This five-way housing plugs a 24 V power lead onto a board header. Dimensions in mm: depth from the mating face, height from the top face.
- Posts 1.14 square at 3.96 pitch, centred about 4.7 down, reach 8 in. Each is pressed downward by its terminal with about 2.5 N, and the housing must back it up.
- The header's friction lock lies under the bottom face and hooks behind a crest 3.5 in.
- Terminals enter from the rear: 3.0 wide, 3.75 high and 12.8 long. A lance on top, 1.3 wide and 0.48 proud, ends 5.4 behind the nose.
- Three terminals fill alternate ways; each holds against 15 N.
- Room 23 × 9 × 16.
- UL 94 V-0; 3,000 a year.

Each terminal pushes its post down, so the post needs a floor. I run a groove 0.5 deep along the bottom of each cavity for it to lie in, with a tapered hole in the front wall to lead it there.

The cavities are 3.1 × 3.8 at the front and widen to the rear with 0.6 degree of draft. At least 0.58 of plastic is left between them. The 1.0 front wall stops the terminal's nose. A window 1.8 wide in the roof ends at 6.7, so the lance springs up with about 0.25 of room and bears on its full 0.39 mm², 38 MPa at 15 N.

A ramp 12 wide and 0.9 high over the drafted bottom face, crest at 3.5, goes under the header's lock. A small lip surrounds the wire end.

V-0 nylon is injection moulded with the cavities cored from the wire face. One slide forms the windows, another the ramp.

The part in build123d (millimetres):

```python
"""Socket housing."""

from build123d import *

DRAFT = 0.6
PLAY = 0.075  # behind a terminal's back, and on each side of the groove for its post
SOCKET_PITCH, POWER_WAYS = 3.96, 5
SOCKET_L, SOCKET_H, SOCKET_DEPTH, SOCKET_WALL = 20.2, 6.5, 14, 1.0
SOCKET_CAVITY_W, SOCKET_CAVITY_H, POST_GROOVE_W, POST_GROOVE_H = 3.1, 3.8, 1.4, 0.5
SOCKET_WINDOW_W, SOCKET_WINDOW_L, SOCKET_CATCH = 1.8, 5.5, 6.7
LIP, LIP_T = 0.3, 0.8
RAMP_L, RAMP_H, RAMP_AT = 12, 0.8, (1.5, 3.5, 4.5)  # locking ramp: foot, crest, heel


def across(y, toward=1):
    """The plane across a housing at y. Its sketch's y is the housing's z; it faces the wires, or the mate if toward is -1."""
    return Plane((0, y, 0), x_dir=(-toward, 0, 0), z_dir=(0, toward, 0))


floor = -SOCKET_WALL - SOCKET_CAVITY_H
with BuildPart() as housing:
    for extra, depth in (0, SOCKET_DEPTH), (2 * LIP, LIP_T):
        with BuildSketch(across(SOCKET_DEPTH, -1)), Locations((0, -SOCKET_H / 2)):
            RectangleRounded(SOCKET_L + extra, SOCKET_H + extra, 0.4)
        extrude(amount=depth, taper=DRAFT)
    with BuildSketch(Plane.YZ):
        Polygon(*zip(RAMP_AT, (0.2 - SOCKET_H, -SOCKET_H - RAMP_H, 0.2 - SOCKET_H)), align=None)
    extrude(amount=RAMP_L / 2, both=True)
    with BuildSketch(across(SOCKET_WALL)), GridLocations(SOCKET_PITCH, 0, POWER_WAYS, 1), Locations((0, floor)):
        Rectangle(SOCKET_CAVITY_W, SOCKET_CAVITY_H, align=(Align.CENTER, Align.MIN))
        Rectangle(POST_GROOVE_W + 2 * PLAY, 2 * POST_GROOVE_H)
    extrude(amount=SOCKET_DEPTH - SOCKET_WALL, taper=-DRAFT, mode=Mode.SUBTRACT)
    with BuildSketch(across(SOCKET_WALL, -1)), GridLocations(SOCKET_PITCH, 0, POWER_WAYS, 1), Locations((0, floor - POST_GROOVE_H)):
        Rectangle(POST_GROOVE_W, POST_GROOVE_W, align=(Align.CENTER, Align.MIN))
    extrude(amount=SOCKET_WALL, taper=-12, mode=Mode.SUBTRACT)  # lead-in for the posts
    with BuildSketch(), Locations((0, SOCKET_CATCH - SOCKET_WINDOW_L / 2)), GridLocations(SOCKET_PITCH, 0, POWER_WAYS, 1):
        Rectangle(SOCKET_WINDOW_W, SOCKET_WINDOW_L)
    extrude(amount=-SOCKET_WALL - PLAY, mode=Mode.SUBTRACT)

result = housing.part
```
